The rider steers a stacker with a tiller that tilts on a pin. This part is the straight piece between the pin's cheeks and the leaning neck that carries the grips. Heights are along the arm from the tilt pin.

- Two cheek plates, 31.75 mm apart inside and 38 mm wide, reach up to 130 mm.
- The neck's axis meets the arm's at 221 mm and leans 33° toward the rider.
- The grips are 394 mm up. A rider may pull there with 900 N in any direction.
- A 700 N gas spring, 19 mm thick, and two 4 mm cables run inside. The spring's 6 mm pin crosses at 180 mm, 4 mm off the axis, away from the rider.
- Plastic shells land on the arm's sides, held by M5 screws at 152 and 205 mm. They leave 56 mm from front to back.
- Yearly need: 150.

Spring and cables need a hollow arm, and the cheeks fix its width. Rectangular tube of 50.8 x 31.75 x 4.76 mm fits: it is 41 x 22 mm inside, enough for the 19 mm spring with the cables beside it.

A sideways pull is the worst, since the tube is narrow that way. Just above the cheeks 900 N x 264 mm over about 5,750 mm³ gives 41 MPa, so S235 is ample. The wall is set by the shells' screws instead: M5 threads are tapped straight into it, nearly one diameter deep.

The tube is sawn square at 75 mm, which leaves 55 mm beside the cheeks for welding. At the top it is sawn at 16.5°, half the neck's lean, so a neck of the same tube meets it in a true mitre. The cross holes for the spring pin and screws are drilled in a jig.

The model, in CadQuery:

```python
"""Tiller arm."""

import math
import cadquery as cq


def tan(angle):
    return math.tan(math.radians(angle))


T5 = 4.76
ARM_D = 50.8
ARM_W = 31.75
ARM_WALL = T5
ARM_R = 6
ARM_LOW = 75
GAS_TOP = (-4, 180)
NECK_SCREW_ZS = (152, 205)
POD_LEAN = 33
POD_D = 100
POD_W = 88
NECK_ROWS = [(0, 132, 0, 62, 44), (3, 195, 5, 70, 50), (15, 252, 14, 82, 62), (30, 294, 24, 93, 78), (47, 326, POD_LEAN, POD_D, POD_W)]  # x, z, lean, depth, width
HEAD = cq.Plane(origin=(NECK_ROWS[-1][0], 0, NECK_ROWS[-1][1]), xDir=(tan(POD_LEAN), 0, 1), normal=(-1, 0, tan(POD_LEAN)))  # x runs parallel to the leaning neck
GRIP_AT = (93, -18)
NECK_START = -HEAD.toWorldCoords((0, 0, GRIP_AT[1])).x / HEAD.xDir.x  # the steel neck runs from the arm's axis through both grip bars
ARM_TOP = HEAD.toWorldCoords((NECK_START, 0, GRIP_AT[1])).z


def arm_bar(inset):
    """A solid bar with rounded upright edges, inset from the arm's outside."""
    return (
        cq.Workplane("XY", origin=(0, 0, ARM_LOW))
        .rect(ARM_D - 2 * inset, ARM_W - 2 * inset)
        .extrude(ARM_TOP + ARM_D - ARM_LOW)
        .edges("|Z")
        .fillet(ARM_R - inset)
    )


def bore(spots, d):
    """Round holes across the arm, at (x, z)."""
    return cq.Workplane("XZ").pushPoints(spots).circle(d / 2).extrude(ARM_W, both=True)


# mitred top end
top_drop = ARM_D * tan(POD_LEAN / 2)
above_top = (
    cq.Workplane("XZ")
    .polyline([
        (-ARM_D, ARM_TOP + top_drop),
        (ARM_D, ARM_TOP - top_drop),
        (ARM_D, ARM_TOP + 2 * ARM_D),
        (-ARM_D, ARM_TOP + 2 * ARM_D),
    ])
    .close()
    .extrude(ARM_W, both=True)
)

result = (
    arm_bar(0)
    .cut(arm_bar(ARM_WALL))
    .cut(above_top)
    .cut(bore([GAS_TOP], 6))
    .cut(bore([(0, z) for z in NECK_SCREW_ZS], 5))
)
```
